Inside a drone's battery, current has to get from the main fuse at one end to the connector at the other, passing above the cells' links. Take x from the middle of the cell stack and y along it. The fuse bolts on at x −40, y −156 mm and the connector at x −12, y 238, both on M6 studs.

The bar may be 4 mm high, with a 2 mm insulating sheet beneath it from x −58 to −22, as far as y 226. The last link below the bar reaches x −15, from y 174 to 218. A monitoring board fills x ±12 as far as y 150 and stands higher than the bar's underside. The battery's minus terminal fills x −51 to −29 and y 230 to 246, and is as high as the bar's top; the bare pole that it stands on reaches x −22, from y 231 to 245. A loaded hover draws about 340 A, and twice that for a minute if the other battery fails. Each year takes 120, in a closed, warm case.

The height is given, so the width has to carry the current. I make the bar 24 mm wide from 4 mm copper, which is 96 mm². At 340 A that is 3.5 A/mm², and 4.7 beside the 6 mm stud holes. Over some 420 mm of path the resistance is about 76 µΩ, so it gives off about 9 W in hover.

The two studs lie 28 mm apart sideways. The bar runs straight at x −40, with its edge 16 mm from the monitoring board, and steps across only from y 196 to 220, well past the board's end. The step ends 10 mm short of the minus terminal, and the bar then passes 5 mm beside it. From x −22 to −15 the step lies over the last link without the sheet: only 2 mm of air parts bare copper from a link at some 59 V less, and a metal chip could bridge it. Further on, the bar's edge at x −24 overhangs the minus pole by 2 mm, with 4 mm of air and the full 67 V between them. The bar can't step across beyond the link, where only 12 mm are left before the minus terminal, so the cure lies in the sheet. I ask its designer to widen it to x 0 from y 192 to 226, and to run it on under the bar's end, from x −27 to 0, as far as y 250; the battery must not be built without that. The bar suits the wider sheet as it is: the sheet then reaches 4 mm beyond the step's near edge and 3 mm beyond the bar's edge beside the minus terminal, and clears that terminal by 2 mm. The step is also 24 mm wide. Its outer corners are rounded at 12 mm, where little current flows, and its inner ones at 4 mm.

It is laser-cut flat, so there is no bend to form in thick copper. The holes are drilled to 6 mm for pressed-in studs, and the copper stays bare in the closed case.

The model, in FreeCAD:

```python
"""Plus bar. Runs over the links from the fuse to the socket"""

import FreeCAD as App
import Part
from FreeCAD import Vector
from math import sqrt

CONTACT_X = 14
CELLS = 18
CELL_PITCH = 28
POLE_X = 40
BAR_W = 24
BAR_T = 4
FUSE_PITCH = 82


def outline(*corners):
    """A face through square corners (u, v, radius)."""
    points, stops = [Vector(u, v, 0) for u, v, r in corners], []
    for k, (u, v, r) in enumerate(corners):
        p = points[k]
        a = (points[k - 1] - p).normalize()
        b = (points[(k + 1) % len(points)] - p).normalize()
        stops.append((p + a * r, p + (a + b) * (r * (1 - 1 / sqrt(2))), p + b * r))
    edges = []
    for stop, following in zip(stops, stops[1:] + stops[:1]):
        edges.append(Part.Arc(*stop).toShape())
        edges.append(Part.makeLine(stop[-1], following[0]))
    return Part.Face(Part.Wire(edges))


FIRST_CELL = -(CELLS - 1) * CELL_PITCH / 2
BAR_STUDS = [(-POLE_X, FIRST_CELL + FUSE_PITCH), (2 * CONTACT_X - POLE_X, -FIRST_CELL)]

(x0, y0), (x1, y1) = BAR_STUDS
w = BAR_W / 2
bar = outline((x0 - w, y0 - w, 4), (x0 + w, y0 - w, 4), (x0 + w, y1 - 42, 4), (x1 + w, y1 - 42, 12),
              (x1 + w, y1 + 10, 4), (x1 - w, y1 + 10, 4), (x1 - w, y1 - 18, 4),
              (x0 - w, y1 - 18, 12)).extrude(Vector(0, 0, BAR_T))
holes = [Part.makeCylinder(6 / 2, BAR_T, Vector(x, y, 0)) for x, y in BAR_STUDS]

result = bar.cut(holes)
Part.show(result)
```
